- Sits behind the warm-air slot of a fireplace's upper grille and hides part of the inside without choking the air. One each, 1,200 a year.
- Datum: centre line, faceplate's back (y = 0, rearward positive), casing's underside. Millimetres.
- Slot: 918 wide, z = 822 to 894, in a sheet whose back is at y = -6.
- The grille's side plates are 2 mm steel, inner faces at x = ±486.4, reaching back to y = 48. They are the only support, and can be welded. The louvre tips forward with the grille.
- Air: 0.083 m³/s as the blower draws it in, at about 20 °C; up to about 160 °C at the slot (estimate).
- It must not sag visibly.

With support only at its ends, the louvre has to span 973 mm on its own. A flat strip lying level would sag, so it is an angle: 2 mm DC01, laser-cut, folded once, welded between the side plates and painted with the grille.

The upright leg, z = 828 to 847 at y = 7, covers the lower part of the slot. It is also the beam. Under the part's own 6.1 N, this leg alone sags 0.3 mm.

From its upper edge the sheet slopes back and up to y = 28, z = 859, and hides more of the inside. Above it 35 mm of the slot stays open. Heated from 20 to 160 °C, the air swells to 0.083 × 433/293 = 0.123 m³/s. If all of it went there, it would move at 0.123/(0.918 × 0.035) = 3.8 m/s, which is still gentle. The sloping lip runs the full 973 mm, and its ends are welded to the side plates. The upright leg is 934 mm long, which still covers the slot's 918 mm; over the last 19 mm at each end the lip alone carries the part.

The part in CadQuery (millimetres):

```python
"""Louvre."""

import cadquery as cq

SHEET = 2
WIDTH = 1042
OPENING = 490
LOUVRE, LOUVRE_LIP_HALF = ((7, 828), (7, 847), (28, 859)), 467  # corners of its section
WASHER = 1.6

GRILLE_HALF = OPENING - WASHER

foot, knee, tip = [cq.Vector(0, *p) for p in LOUVRE]
slope = (tip - knee).normalized()
across = cq.Vector(0, slope.z, -slope.y)  # through the sloping sheet
inner_knee = knee + (across + cq.Vector(0, 1, 0)) * (SHEET / (1 + across.y))
inner_tip = tip + across * SHEET
inner_foot = foot + cq.Vector(0, SHEET, 0)

section = [(p.y, p.z) for p in (foot, knee, tip, inner_tip, inner_knee, inner_foot)]
louvre = (
    cq.Workplane("YZ")
    .polyline(section)
    .close()
    .extrude(GRILLE_HALF - SHEET, both=True)
    .edges("|X")
    .edges(cq.selectors.NearestToPointSelector(knee.toTuple()))
    .fillet(2 * SHEET)
    .edges("|X")
    .edges(cq.selectors.NearestToPointSelector(inner_knee.toTuple()))
    .fillet(SHEET)
)

# the upright leg and the bend stop short of the ends; the sloping lip runs on to the side plates
ends = (
    cq.Workplane(cq.Plane(knee + slope * (2 * SHEET), xDir=(1, 0, 0), normal=slope))
    .rarray(WIDTH / 2 + LOUVRE_LIP_HALF, 1, 2, 1)
    .rect(WIDTH / 2 - LOUVRE_LIP_HALF, 80)
    .extrude(-30)
)

result = louvre.cut(ends)
```
